- Left-hand rib under a robot's thin steel hood, which hinges at the tail. It stiffens the hood, takes a gas spring, and must latch when the hood is pushed shut.
- Positions are (distance back from the hood's front, height above floor), in mm.
- Hood: 1.5 mm sheet. Its outside runs through (-1, 347), (94, 555), (570, 629), (1209, 640) and (1450, 557), then down to 524; the corners are rounded.
- The shut hood should rest on a wall whose top is at 420, from 88 to 96 back.
- Latch: a 6 mm sprung pin at (60, 379), pointing outboard. It sticks 9 mm out of its bracket and can be pushed in by 9 mm. The rib passes 2 mm outboard of the bracket.
- Gas spring: 250 N, on an M8 stud at (1165, 600).
- Wet, ammonia. 400 a year.

A single 3 mm plate on edge does all three jobs. It is laser-cut from 304 to the hood's inner outline and welded under it from the front slope to the rear fold, so the gas spring's thrust runs straight towards the hinge. On the edge of the 8.2 mm stud hole 250 N presses with only about 10 MPa.

A step at 420 mm height rests on the wall when the hood is shut. The latch pin enters a 13 × 7.5 mm slot, long from front to back to forgive the hood's position.

To latch by a push, the rib's lower edge carries on as a folded ramp, 26 mm wide and leaning outboard at 25°. The pin's tip stands 7 mm beyond the rib's inner face. The ramp's 22 mm length leans out by 9.3 mm, so its end passes outside the tip with about 2.5 mm to spare. It then presses the pin in by 7 of its 9 mm, until the slot arrives.

The part in CadQuery (millimetres):

```python
"""Latch rib. The left rib; its ramp presses the latch's plunger in as the hood shuts"""

import math
import cadquery as cq

HOOD_T = 1.5
HINGE_Y = 1456
HINGE_D = 8
LEAF_T = 2
CURL_R = HINGE_D / 2 + 0.1
HOOD_END = HINGE_Y - CURL_R - LEAF_T
HOOD_LINE = [(22, 347), (-1, 347, 3.5), (94, 555, 115), (570, 629, 5800), (1209, 640, 1200), (HOOD_END, 557, 3.5), (HOOD_END, 524)]
RIB_T = 3
LATCH = (60, 379)
RAMP_L = 22
RAMP_ANGLE = 25
STRUT_HEAD = (1165, 600)
WALL_TOP = 420


def shifted(corners, by):
    """The corners with every side moved to its right by so much; the arcs keep their centres."""
    spots, out = [cq.Vector(*c[:2]) for c in corners], []
    sides = [(b - a).normalized() for a, b in zip(spots, spots[1:])]
    for here, corner, come, go in zip(spots, corners, sides[:1] + sides, sides + sides[-1:]):
        spot = here + cq.Vector(come.y + go.y, -come.x - go.x) * (by / (1 + come.dot(go)))
        radius = corner[2] + math.copysign(1, come.cross(go).z) * by if len(corner) > 2 else 0
        out.append((spot.x, spot.y, radius) if radius > 0.01 else (spot.x, spot.y))
    return out


def outline(workplane, corners):
    """A closed wire through the corners, the first one plain; a corner with a third number is rounded to that radius."""
    spots = [cq.Vector(*c[:2]) for c in corners]
    last = spots[0]
    wire = workplane.moveTo(last.x, last.y)
    for k in range(1, len(corners)):
        here, corner = spots[k], corners[k]
        ends = (here,)
        if len(corner) > 2:
            back, on = (spots[k - 1] - here).normalized(), (spots[(k + 1) % len(spots)] - here).normalized()
            half = math.acos(back.dot(on)) / 2
            reach, rise = corner[2] / math.tan(half), corner[2] / math.sin(half) - corner[2]
            ends = (here + back * reach, here + (back + on).normalized() * rise, here + on * reach)
        if (ends[0] - last).Length > 1e-6:
            wire = wire.lineTo(ends[0].x, ends[0].y)
        if len(ends) == 3:
            wire = wire.threePointArc((ends[1].x, ends[1].y), (ends[2].x, ends[2].y))
        last = ends[-1]
    return wire.close()


def toward(start, end, distance):
    """The point so far from start on the way to end."""
    share = distance / math.dist(start[:2], end[:2])
    return start[0] + share * (end[0] - start[0]), start[1] + share * (end[1] - start[1])


def polar(radius, degrees, about=(0, 0)):
    return about[0] + radius * math.cos(math.radians(degrees)), about[1] + radius * math.sin(math.radians(degrees))


def make_hood_rib():
    """Stiffens the hood, rests on the front wall and carries a gas spring's thrust to the hinge leaf"""
    under = shifted(HOOD_LINE, HOOD_T)
    toe, fold = toward(under[1], under[2], 14), [toward(under[5], under[k], 5) for k in (4, 6)]
    return (
        outline(
            cq.Workplane("YZ"),
            [toe, *under[2:5], *fold, under[6], (1400, 515, 60), (1190, 565, 300), (600, 565, 1000), (190, 510, 80), (110, WALL_TOP, 5), (80, WALL_TOP, 3), (80, toe[1])],
        )
        .pushPoints([LATCH]).slot2D(13, 7.5)
        .pushPoints([STRUT_HEAD]).circle(8.2 / 2)
        .extrude(RIB_T / 2, both=True)
    )


rib = make_hood_rib()
foot = rib.vertices("<Z").val().Z
knee = (RIB_T / 2, foot - 5)
bend = [(RIB_T / 2, foot), (*knee, 4), polar(RAMP_L, RAMP_ANGLE - 90, knee)]
ramp = outline(
    cq.Workplane("XZ", origin=(0, LATCH[0] + 3, 0)),
    bend + shifted(bend, RIB_T)[::-1],
).extrude(13, both=True)

result = rib.union(ramp)
```
